The first gear of a small servo sits on the motor's shaft and turns at up to 31,000 rpm on 6 V. Heights are in mm from the motor's front face.

- Shaft: 1.2 across, knurled, ending at 2.45. The motor's nose ends at 0.8.
- Wheel: brass, 52 teeth, module 0.3, 20°, shifted −0.66, tip 15.8, at 9.1 centres, from 1.3 to 2.2, with 0.2 of end play. The ratio is 52:9.
- A fixed roof lies at 2.7.
- The motor is fitted with its pinion already on, through a round hole 4.8 across.
- Torque is 4.9 mN m at the current limit, reversing constantly, in grease.

The tooth load is small: 4.9 mN m at a 1.34 mm radius is 3.7 N. Free-cutting C360 brass carries that without hardening, and it lets the motor's knurl bite when the pinion is pressed on. The bore is 1.15 mm for the 1.2 mm shaft, with a chamfer at the end that goes on first.

Nine teeth would be undercut at 20° without a shift of about 0.47, so I use 0.5. That also raises the root circle to 2.25 mm and leaves 0.55 mm of brass round the bore. The tip is 3.56 mm, which passes easily through the 4.8 mm hole.

The pinion is 1.5 mm long for a 0.9 mm wheel, so the full face stays in mesh as the wheel floats. It is turned and drilled from bar, then hobbed.

The part in CadQuery (millimetres):

```python
"""Motor pinion. Its lower end, which goes onto the shaft first, is at z = 0: 0.95 above the motor's front face."""

import cadquery as cq
from math import acos, cos, pi, radians, sin, tan

PRESSURE_ANGLE = 20
LEAD_IN = 0.3
MOTOR_PINION_BORE = 1.15
MOTOR_PINION_L = 1.5


def involute(angle):
    return tan(angle) - angle


def toothed(module, teeth, shift, tip, length):
    """Involute teeth, the first on +x."""
    pressure, pitch_r = radians(PRESSURE_ANGLE), module * teeth / 2
    base_r, root_r, tip_r = pitch_r * cos(pressure), module * (teeth - 2.5 + 2 * shift) / 2, tip / 2
    thickness = module * (pi / 2 + 2 * shift * tan(pressure))

    def flank(r, side, tooth):
        roll = acos(min(base_r / r, 1))
        turn = 2 * pi * tooth / teeth + side * (thickness / (2 * pitch_r) + involute(pressure) - involute(roll))
        return r * cos(turn), r * sin(turn)

    fillet_r = root_r + module / 4  # the root is rounded below the mate's tip
    radii = [base_r + (tip_r - base_r) * k / 4 for k in range(5)]
    outline = cq.Workplane("XY").moveTo(*flank(fillet_r, -1, 0))
    for k in range(teeth):
        outline = (
            outline.lineTo(*flank(base_r, -1, k))
            .spline([flank(r, -1, k) for r in radii[1:]], includeCurrent=True)
            .threePointArc((tip_r * cos(2 * pi * k / teeth), tip_r * sin(2 * pi * k / teeth)), flank(tip_r, 1, k))
            .spline([flank(r, 1, k) for r in radii[-2::-1]], includeCurrent=True)
            .lineTo(*flank(fillet_r, 1, k))
            .threePointArc(flank(root_r, 0, k + 0.5), flank(fillet_r, -1, k + 1))
        )
    return outline.close().extrude(length)


def seat(d, depth, lead):
    """A flat-bottomed seat about z, with a lead-in at its mouth."""
    r = d / 2
    return (
        cq.Workplane("XZ")
        .polyline([(0, 0), (r + lead / 2, 0), (r, lead), (r, depth), (0, depth)])
        .close()
        .revolve(360, (0, 0, 0), (0, 1, 0))
    )


result = toothed(module=0.3, teeth=9, shift=0.5, tip=3.56, length=MOTOR_PINION_L).cut(
    seat(MOTOR_PINION_BORE, MOTOR_PINION_L, LEAD_IN / 2)
)
```
